The belt drive of a balancing machine slides along the bed by hand, with a push of about 120 N (estimated), and its rear T-nut must also hold it square to the bed within 0.05 degrees, so that the pulley stays parallel to the rotor. The slot is 14 mm wide for 18.5 mm below the bed's top, then 24 mm wide down to 28 mm; measured from the axis of the M12 clamp bolt, the drive's keyway, 14 mm wide and 4 mm deep, reaches 64 mm to the left and 28 mm to the right, and other nuts in the same slot come as near as 166 mm on the left and 126 mm on the right. Pedestal soles pass over the slot on both sides of the drive; 120 blocks a year are needed, for dusty shops.

Squareness comes from length and a close fit. The block is 260 mm long, from 154 mm left of the bolt to 106 mm right, which leaves 12 and 20 mm to the neighbouring nuts.

Its neck is ground to 13.97 to 13.98 mm, for a slot and keyway cut to H8, 14 to 14.027 mm. That leaves at least 0.02 mm of play to slide with, and at most 0.057 mm. The block can turn 0.057/260 in the slot and the drive 0.057/92 on the block, together 0.048°. A neck only 30 mm long would allow 0.109° in the slot alone.

A neck of 13.95 mm would do for a slot and keyway of exactly 14 mm, with 0.042°, but at 14.027 mm the drive could stand 0.065° askew, past the limit of 0.05°. The bed's designer is asked to hold the slot to H8, and the drive's designer the keyway, along all its 92 mm.

Over the 92 mm of the keyway the neck rises 3 mm above the bed and stays 1 mm off the keyway's roof, so that the bolt clamps the drive to the rails. Elsewhere it ends 1 mm below the bed's top and the pedestals pass over it.

The head, 22 by 8 mm, needs no such fit. The block is milled from C45 flat bar and tapped M12; only the neck's flanks are ground. Each flank has a relief along the head, 0.3 mm deep and 1.5 mm high, because the grinding wheel can't reach into a sharp corner, and what it left there would jam against the slot's lips.

CAD program (FreeCAD, mm):

```python
"""Guide block. The drive's rear T-nut, whose long ground neck squares it to the bed; drawn as ground, while stock is what each flank has before that.
The origin lies on the clamp bolt's axis at the head's upper face, 18.5 below the bed's top; x runs to the right and z up."""

import FreeCAD as App
import Part
from FreeCAD import Vector

SLOT_THROAT = 14
SLOT_LIP = 18.5
SLOT_BLOCK_HEAD = (22, 8)
KEY_SEAT = 4
PLATE_T = 30
TAB_L = 62
TAB_BOLT = 34
GUIDE_BLOCK_X, KEY_PLAY = (-154, 106), 0.025  # from the rear clamp bolt; the neck is ground to within 0.005 of its size
UNDERCUT, UNDERCUT_W = 0.3, 1.5  # relief for the wheel, along the head


def span(ends):
    return ends[1] - ends[0]


def about(size, centre=0):
    return centre - size / 2, centre + size / 2


def block(x, y, z):
    return Part.makeBox(span(x), span(y), span(z), Vector(x[0], y[0], z[0]))


def disc(d, z0, z1):
    return Part.makeCylinder(d / 2, z1 - z0, Vector(0, 0, z0))


stock = 0

(head, under), neck = SLOT_BLOCK_HEAD, about(SLOT_THROAT - KEY_PLAY + 2 * stock)
root = about(SLOT_THROAT - KEY_PLAY - 2 * UNDERCUT)  # milled to size before the flanks are ground
guide = block(GUIDE_BLOCK_X, about(head), (-under, 0))
guide = guide.makeChamfer(1.5, [e for e in guide.Edges if e.BoundBox.ZLength > under / 2])
guide = guide.multiFuse([
    block(GUIDE_BLOCK_X, root, (0, UNDERCUT_W)),
    block(GUIDE_BLOCK_X, neck, (UNDERCUT_W, SLOT_LIP - 1)),
    block((-PLATE_T - TAB_BOLT, TAB_L - TAB_BOLT), neck, (UNDERCUT_W, SLOT_LIP + KEY_SEAT - 1)),  # rises into the keyway of plate and foot
]).removeSplitter()
guide = guide.cut(disc(12, -under, SLOT_LIP + KEY_SEAT))

result = guide
Part.show(result)
```
